A toothed belt in a plotter's pen lift has a load on one end only; its other end hangs free, so something must stop it from jumping the pulley's teeth. Counting from the motor's axis, with y up, the pulley has a 5.09 mm pitch radius and 13 mm flanges 7 mm apart, starting 1.5 mm above the mounting plate; the belt comes up on the left, passes over the top and hangs down on the right, its back at 5.47 mm radius and its teeth 0.7 mm high. Two M3 motor screws at (-15.5, ±15.5) may be lengthened to hold the piece on 3 mm spacers. The belt normally doesn't touch it, and 2,000 are wanted each year.

The belt can leave a tooth only if its back rises by the tooth's height, 0.7 mm. An arch closer than that keeps it in mesh without rubbing. I set the gap at 0.3 mm, so the inner radius is 5.77 mm.

That is less than the flanges' 6.5 mm, so the arch has to sit between them. At 3 mm thick on 3 mm spacers it fills 3 to 6 mm above the plate, well inside the flanges' 1.5 to 8.5 mm.

The arch covers the upper half turn and runs on 3 mm below the axis on both sides, where the belt leaves. Its wall is 4 mm. A bar 9 mm wide and 40 mm high ties it to the two motor screws through 3.4 mm holes.

The shape is flat and barely loaded, so it is laser cut from 6061-T6, tumbled to take the edges off beside the belt, and anodised.

The model, in build123d:

```python
"""Belt keeper. An arch between the lift pulley's flanges that keeps the belt in mesh over half a turn, on a bar across the motor's two near screws. The origin lies on the motor's axis, at the keeper's underside, 3 mm above the mounting plate."""

import math
from build123d import *

CLEAR = {3: 3.4, 4: 4.5, 5: 5.5}
PLATE_T = 3
MOTOR_PITCH = 31
BELT_PITCH = 2
BELT_BACK = 0.38
PULLEY_TEETH = 20
LIFT_TEETH = 16
PULLEY_R, LIFT_R = (teeth * BELT_PITCH / (2 * math.pi) for teeth in (PULLEY_TEETH, LIFT_TEETH))
KEEPER_GAP = 0.3
KEEPER_WALL = 4
KEEPER_LEG = 3
KEEPER_EAR = 4.5
KEEPER_CORNER = 1.5
KEEPER_R = LIFT_R + BELT_BACK + KEEPER_GAP

arch, ear, bar = KEEPER_R + KEEPER_WALL, MOTOR_PITCH / 2 + KEEPER_EAR, MOTOR_PITCH / 2 - KEEPER_EAR
with BuildPart() as keeper:
    with BuildSketch() as outline:
        Polygon((-ear, -ear), (-bar, -ear), (-bar, -KEEPER_LEG), (arch, -KEEPER_LEG), (arch, arch), (-bar, arch), (-bar, ear), (-ear, ear), align=None)
        fillet(outline.vertices().group_by(Axis.X)[-1].sort_by(Axis.Y)[-1], arch)
        SlotCenterPoint((0, -KEEPER_LEG), (0, 0), 2 * KEEPER_R, mode=Mode.SUBTRACT)
        fillet(outline.vertices().filter_by(lambda v: min(abs(v.X), abs(v.Y)) > 1), KEEPER_CORNER)
        with Locations((-MOTOR_PITCH / 2, 0)), GridLocations(0, MOTOR_PITCH, 1, 2):
            Circle(CLEAR[3] / 2, mode=Mode.SUBTRACT)
    extrude(amount=PLATE_T)

result = keeper.part
```
